A gauge stylus sits in a small holder, which has to stand 15 to 20 mm off the adjustable plate that carries it. This part fills the gap.

The two neighbours face each other. Both have two 3.4 mm holes, 12 mm apart on a level line, and both are screwed on from their outer sides. The plate is 5 mm thick there, the holder 6 mm. Measured from the line of the holes, there is room for 10 mm up and 5 mm down, and for 12 mm to each side.

The load is only the stylus's touch, under 1 N, but the holder must not turn or work loose. The user's instrument has a lead that should be fixed here under an M4 screw from above. 100 are needed each year.

Screws come in from both sides on the same two lines, so the length follows from the threads. The M3 threads are 6 mm deep at one end and 7 mm at the other. With the tap drill's extra 1 mm each, they use 15 mm. At 17 mm long the block keeps 2 mm of metal between them and lies within the gap asked for.

Two screws at each end, 12 mm apart, stop the holder from turning. The block is 20 mm wide and 10 mm high, with flat ends that set the holder square.

An M4 thread runs down through the middle for the lead's binding screw. It passes between the M3 holes with 2.5 mm of metal on each side.

It is milled from 6061 flat bar and tapped in a jig.

The model, in CadQuery:

```python
"""Holder block."""

import cadquery as cq

PITCH = {2: 0.4, 3: 0.5, 4: 0.7, 5: 0.8, 6: 1.0}  # ISO 261 coarse
PROBE_SCREWS = [(y, -12) for y in (-6, 6)]
HOLDER_W, HOLDER = 20, [(17, -4), (23, -4), (23, 6), (56, 6), (56, 16), (17, 16)]
BLOCK_BINDING = (10, 0)
LEFT = "<X"
RIGHT = ">X"


def tapped(body, way, points, m, depth):
    """A blind thread; the tap drill goes two pitches deeper."""
    for d, deep in ((m, depth), (m - PITCH[m], depth + 2 * PITCH[m])):
        body = body.faces(way).workplane(origin=(0, 0, 0)).pushPoints(points).hole(d, deep)
    return body


(HOLDER_FROM, HOLDER_FOOT), HOLDER_STEP = HOLDER[0], HOLDER[2][1]

spacer = (
    cq.Workplane("XY", origin=(0, 0, HOLDER_FOOT))
    .box(HOLDER_FROM, HOLDER_W, HOLDER_STEP - HOLDER_FOOT, centered=(False, True, False))
)
for way, depth in ((LEFT, 6), (RIGHT, 7)):
    spacer = tapped(spacer, way, [(y, 0) for y, _ in PROBE_SCREWS], 3, depth)
spacer = spacer.faces(">Z").workplane(origin=(*BLOCK_BINDING, 0)).hole(4)

result = spacer
```
